- Gives screws something to bite on where two thin forearm tubes plug together.
- Datum: the plane of the screws, z = 0, positive toward the inner tube's free end.
- Inner tube: 73.94 mm outside, 70 mm inside, ends at z = 25.
- Outer tube: 78 mm outside, with a 74 mm socket that ends at z = 27.5.
- Eight M3 × 10 button screws come in radially, 45° apart; a 4 mm dowel enters midway between two of them.
- The ring goes in from the inner tube's free end, and its threads must then line up with the holes.
- Bending at the joint stays below 157 N m. Cables pass inside; keep 50 mm free.
- One in each robot, 40 a year.

The inner tube's wall is only 2 mm, four turns of an M3 thread. The ring puts 5.9 mm of 6061 behind it, from 69.8 mm outside to 58 mm inside and 10 mm long. An M3 × 10 passes 4 mm of tube and uses the full thickness without reaching the cables.

The ring must stop at the right depth, where nobody can see it. A thin sleeve, 2 mm thick, therefore runs from the threaded part to the tube's end, and a rim of 73.5 mm, 1.5 mm thick, stops against that end at z = 25. The rim finishes at 26.5, 1 mm short of the socket's bottom.

The dowel is held by a reamed hole through the ring, so it sets the angle.

It is turned from tube, then drilled and tapped in a jig. The 0.2 mm of play leaves room for adhesive.

CAD program (FreeCAD, mm):

```python
"""Splice ring."""

import math
import FreeCAD as App
import Part
from FreeCAD import Vector

REAM_UNDER = 0.02
LEAD_IN = 0.6
ROOT_BRANCH_BORE = 70
SPLICE_L = 30
SPLICE_FIT, SPLICE_SCREWS, SPLICE_M, SPLICE_SCREW_Z = 74, 8, 3, 5
SPLICE_PIN_D = 4
SPLICE_PIN_ANGLE = 270
SPLICE_RING_D, SPLICE_RING_BORE, SPLICE_RING_L, SPLICE_RING_RIM = ROOT_BRANCH_BORE - 0.2, 58, 10, 1.5  # takes the threads behind the thin spigot, and stops on its end


def girdle_of(d, count, z):
    """Places round a cylinder, pointing outward, half a pitch off the x axis."""
    return [radial(d, 360 * (k + 0.5) / count, z) for k in range(count)]


def outline(*corners):
    """A half section from corners (diameter, z), or (diameter, z, chamfer): its points on the XZ plane."""
    spots, points = [Vector(c[0] / 2, 0, c[1]) for c in corners], []
    for k, corner in enumerate(corners):
        here, sides = spots[k], (spots[k - 1], spots[(k + 1) % len(spots)])
        points += [here + (side - here).normalize() * corner[2] for side in sides] if len(corner) > 2 else [here]
    return points


def half_section(points):
    return Part.Face(Part.makePolygon(points + [points[0]]))


def radial(d, angle, z):
    """A place on a cylinder, pointing outward."""
    outward = Vector(math.cos(math.radians(angle)), math.sin(math.radians(angle)), 0)
    return outward * (d / 2) + Vector(0, 0, z), outward


def drill(piece, patterns):
    """Drills the patterns into the part."""
    cutters = []
    for places, d, depth in patterns:
        for point, outward in places:
            cutters.append(Part.makeCylinder(d / 2, depth + 0.5, point, outward * -1))
    return piece.cut(cutters)


def splice_ring_section():
    half, stop, thin, rim = SPLICE_RING_L / 2, SPLICE_L - SPLICE_SCREW_Z, SPLICE_RING_D - 4, SPLICE_FIT - 0.5
    return outline((SPLICE_RING_BORE, -half, 0.5), (SPLICE_RING_D, -half, LEAD_IN), (SPLICE_RING_D, stop), (rim, stop), (rim, stop + SPLICE_RING_RIM, 0.5),
                   (thin, stop + SPLICE_RING_RIM, 0.5), (thin, half), (SPLICE_RING_BORE, half, 0.5))


def splice_ring_holes():
    wall = (SPLICE_RING_D - SPLICE_RING_BORE) / 2
    return [(girdle_of(SPLICE_RING_D, SPLICE_SCREWS, 0), SPLICE_M, wall),
            ([radial(SPLICE_RING_D, SPLICE_PIN_ANGLE, 0)], SPLICE_PIN_D - REAM_UNDER, wall)]


section = splice_ring_section()
patterns = splice_ring_holes()

piece = half_section(section).revolve(Vector(0, 0, 0), Vector(0, 0, 1), 360)
result = drill(piece, patterns)
Part.show(result)
```
